This panel closes the tail of a 9.3 kg robotic mower above its battery hatch, and is the handle by which people carry it. Sizes in mm: to each side of the centreline, above the ground, behind the rear axle.

- Fixing points for 3.9 mm screws, facing rearward: side 114, height 142, 69.5 behind; side 46, height 170.2, 67 behind.
- Above it sits a red lens, from 186.3 to 197 high and 137 to each side. Its face is 90 behind the axle, flat to 64 each side, then swept forward by 0.3 per mm.
- Below it, the hatch ends at 131, and the chassis rim at 152 in the middle.
- Behind the lens there is free room up to 200 high, 51 to each side, from 52 to 84 behind the axle.
- The rear tyres turn beside it: 96 in radius about an axle 96 high, from 137 outward on each side.
- Carrying load: 180 N upward, twice the weight, on the fingers' grip.
- Sun, rain and wet hands. 20,000 a year.

Carrying decides this shape. The opening is 116 mm wide at its foot and 21 mm high, but the ears of the inner screws stand in it and leave 82 mm between them: room for four bare fingers of most hands, tight for a large one. Its roof alone, about 18 x 2.7 mm over a span of 98 mm, with the load on the middle 82 mm, would see 180 x (98 / 4 - 82 / 8) / 22 = 117 MPa, too much for ASA. A lip 4 mm thick therefore rises behind the roof to 198 mm, in the free room behind the lens. Roof and lip make an L, which also bends sideways under an upward load. With that counted, its section modulus is about 146 mm3, and the stress falls to 180 x (98 / 4 - 82 / 8) / 146 = 18 MPa, which ASA bears. The lip's front face is 73 mm behind the axle, which leaves 21 mm for the fingers.

Two 3 mm ears beside the grip take the inner screws close to the load. The outer screws sit in wells in the wings, 4 mm deep, which just sink their heads.

The panel is injection moulded in ASA, which stands the sun. Its face follows the sweep of the lens, and small tabs cover the lens's ends. The honeycomb is shallow and blind, so the mould's cavity forms it without slides.

The part in build123d (millimetres):

```python
"""Rear trim, seen from behind: x to the right, y up, z rearward. The origin is on the ground under the rear axle."""

import math
from build123d import *

WALL, THIN, THICK, DRAFT = 3, 2.5, 4, 1  # the thick wall is the lip's
CLEAR = 4.5
FRAME_Z = 69.5
TRIM_PLAN = [(64, 152, 3), (114, 133, 6), (124, 134, 3), (141, 186, 1)]
TRIM_FACE, TRIM_FLAT, TRIM_SWEEP = 91, 64, 0.3
TRIM_PANEL = [(71, 163, 2), (104, 149, 2), (125, 151, 2), (135, 182, 2), (59, 182, 2)]
HANDLE, TRIM_SCREW, HANDLE_SCREW = [(58, 162, 2), (49, 183, 2)], (114, 142, FRAME_Z), (46, 170.2, 67)
HANDLE_EAR = [(41, 161, 0), (58.6, 161, 0), (53.3, 174.7, 0), (41, 174.7, 2)]
GRIP_W, GRIP_Z, GRIP_TOP = 92, 73, 198  # a lip rises behind the handle's roof: it stiffens it, and leaves 21 mm for the fingers
TRIM_TAB = [(137.6, 184, 0), (140.2, 184, 0), (143.4, 194, 1), (137.6, 194, 0.6)]
COMB_CELL = (10, 6.4)  # width and height of a honeycomb cell


def lean(height, draft=DRAFT):
    return abs(height) * math.tan(math.radians(draft))


def both(half):
    """A whole outline, counter-clockwise, from its half on the side of +x."""
    return [*half, *((-p[0], *p[1:]) for p in half[::-1] if p[0])]


def oblong(width, length, radius, x=0, y=0):
    return [(x + i * width / 2, y + k * length / 2, radius) for i, k in ((1, -1), (1, 1), (-1, 1), (-1, -1))]


def grown(points, by):
    """For each corner of a counter-clockwise outline: where it lies when the outline grows, and whether it is convex (1) or hollow (-1)."""
    out = []
    for before, p, after in zip([points[-1], *points], points, [*points[1:], points[0]]):
        u, v = (Vector(b[0] - a[0], b[1] - a[1]).normalized() for a, b in ((before, p), (p, after)))
        shift = Vector(u.Y + v.Y, -u.X - v.X) * (by / (1 + u.dot(v)))
        out.append((p[0] + shift.X, p[1] + shift.Y, math.copysign(1, u.cross(v).Z)))
    return out


def sides(points, z, by):
    """The lines and arcs through (x, y, corner radius), grown by so much, at the depth z (a number, or a function of y)."""
    moved = grown(points, by)
    corners = [Vector(x, y, z(y) if callable(z) else z) for x, y, _ in moved]
    ends = []
    for k, (c, p) in enumerate(zip(corners, points)):
        if not p[2]:
            ends.append((c, None, c))
            continue
        radius = max(p[2] + by * moved[k][2], 0.3)
        u, v = (corners[k - 1] - c).normalized(), (corners[(k + 1) % len(corners)] - c).normalized()
        half = math.radians(u.get_angle(v)) / 2
        ends.append((c + u * (radius / math.tan(half)), c + (u + v).normalized() * (radius / math.sin(half) - radius), c + v * (radius / math.tan(half))))
    edges = []
    for (start, middle, end), (onward, _, _) in zip(ends, [*ends[1:], ends[0]]):
        edges += [Edge.make_three_point_arc(start, middle, end)] if middle else []
        edges.append(Edge.make_line(end, onward))
    return edges


def outline(points, z=0, by=0):
    return Wire(sides(points, z, by))


def ruled(first, second):
    """The face between two edges; a plane or a cone where it can be one."""
    a, b, c, d = first @ 0, first @ 1, second @ 1, second @ 0
    if first.geom_type == GeomType.LINE and abs((b - a).cross(d - a).normalized().dot(c - a)) < 1e-7:
        return Face(Wire.make_polygon([a, b, c, d]))
    if first.geom_type == GeomType.CIRCLE and (second.arc_center - first.arc_center).cross(first.normal()).length < 1e-7 > first.normal().cross(second.normal()).length:
        return Face.revolve(Edge.make_line(a, d), math.degrees(first.length / first.radius), Axis(first.arc_center, first.normal()))
    return Face.make_surface_from_curves(first, second)


def lofted(*rings):
    """A ruled solid through rings of edges."""
    faces = [ruled(*pair) for lower, upper in zip(rings, rings[1:]) for pair in zip(lower, upper)]
    return Solid(Shell([*faces, Face(Wire(rings[0])), Face(Wire(rings[-1]))]))


def tiers(points, *levels):
    """A ruled loft of one outline through levels of (z, growth)."""
    return lofted(*(sides(points, z, by) for z, by in levels))


def prism(points, z0, z1, by=0, draft=DRAFT):
    """An outline at z0, drawn to z1 with draft; a negative draft widens it."""
    return tiers(points, (z0, by), (z1, by - lean(z1 - z0, draft)))


def post(x, y, d, tip, root, draft=DRAFT):
    """A round boss or core pin along z, d across at its tip and wider at its root."""
    radii, low, high = [d / 2, d / 2 + lean(root - tip, draft)][:: 1 if tip < root else -1], min(tip, root), abs(root - tip)
    return Solid.make_cone(*radii, high, Plane((x, y, low))) if draft else Solid.make_cylinder(d / 2, high, Plane((x, y, low)))


def hole(x, y, d, z0, z1):
    return post(x, y, d, z0, z1, 0)


def across(profile, half_width=200, x=0, by=0):
    """A counter-clockwise side profile of (y, z, radius), drawn across the mower."""
    return Solid.extrude(Plane.YZ.offset(x - half_width) * Face(outline(profile, 0, by)), (2 * half_width, 0, 0))


def paired(*places):
    """Places on the side of +x, and their mirror images."""
    return [(side * p[0], *p[1:]) for p in places for side in ((1, -1) if p[0] else (1,))]


def sideways(profile, width):
    """A profile of (x, z), drawn along y to either side."""
    return Solid.extrude(Face(Wire.make_polygon([(x, -width / 2, z) for x, z in profile])), (0, width, 0))


def tail_face(x):
    return TRIM_FACE - max(abs(x) - TRIM_FLAT, 0) * TRIM_SWEEP


def behind_tail(depth):
    """All that lies ahead of the swept tail face, less so much."""
    return sideways([(-160, 0), (160, 0), *((x, tail_face(x) - depth) for x in (160, TRIM_FLAT, -TRIM_FLAT, -160))], 500)


def honeycomb():
    width, height = COMB_CELL
    panel = Face(outline(TRIM_PANEL, 0, -1.6))
    cells = []
    for column in range(9):
        for row in range(7):
            x, y = 63 + column * (width * 0.75 + 1.3), 149.5 + (row + column % 2 / 2) * (height + 1.3)
            corners = [(x + i * width / 4, y + k * height / 2) for i, k in ((2, 0), (1, 1), (-1, 1), (-2, 0), (-1, -1), (1, -1))]
            cell = Face(Wire.make_polygon(corners)) & panel
            if cell and cell.area > 14:
                cells.append(Solid.extrude(Pos(0, 0, 50) * cell.face(), (0, 0, 50)))
    return cells


plan, handle = both(TRIM_PLAN), both(HANDLE)
mirrored = lambda solids: [s for solid in solids for s in (solid, solid.mirror(Plane.YZ))]
(screw_x, screw_y, screw_z), roof = TRIM_SCREW, HANDLE[-1][1]
with BuildPart() as room:
    add(prism(plan, 50, 95, -THIN + 0.3))
    add(behind_tail(WALL + 0.6), mode=Mode.INTERSECT)
    add(behind_tail(6))
    add([prism(handle, HANDLE_SCREW[2], 95, THIN - 0.4, -0.5), prism(oblong(GRIP_W + 8, 6, 1, 0, roof + 3), GRIP_Z - 1, 95, draft=-4), *(post(x, screw_y, 13, screw_z, 95) for x, in paired((screw_x,)))], mode=Mode.SUBTRACT)
with BuildPart() as trim:
    add(prism(plan, 55, 95, 0.3))
    add(room.part, mode=Mode.SUBTRACT)
    add(mirrored([prism(TRIM_TAB, 55, 95) - behind_tail(6)]))
    add(behind_tail(0), mode=Mode.INTERSECT)
    add([prism(handle, 60, 96, -0.2, -1), *(post(x, screw_y, 8.6, screw_z + THIN, 95) for x, in paired((screw_x,)))], mode=Mode.SUBTRACT)
    add(prism(oblong(GRIP_W, GRIP_TOP - roof - 1.5, 1, 0, (GRIP_TOP + roof + 1.5) / 2), GRIP_Z - 1, GRIP_Z + THICK))
    finger_room = [(roof - 9.5, 65, 0), (GRIP_TOP + 2, 65, 0), (GRIP_TOP + 2, GRIP_Z, 0), (roof + 1, GRIP_Z, 2), (roof - 1, GRIP_Z + 2.4, 0)]
    add(across(finger_room, HANDLE[0][0]), mode=Mode.SUBTRACT)
    add([solid - behind_tail(0.8) for solid in mirrored([prism(TRIM_PANEL, 50, 96, 0, 0)])], mode=Mode.SUBTRACT)
    add(Compound(mirrored(honeycomb())) - behind_tail(1.7), mode=Mode.SUBTRACT)
    with BuildSketch(Plane.XY.offset(HANDLE_SCREW[2])):
        ear = Face(outline(HANDLE_EAR))
        add([ear, Rot(0, 180, 0) * ear])
    extrude(amount=WALL)
    add([hole(x, y, CLEAR, z - 1, z + 4) for x, y, z in paired(TRIM_SCREW, HANDLE_SCREW)], mode=Mode.SUBTRACT)

result = trim.part
```
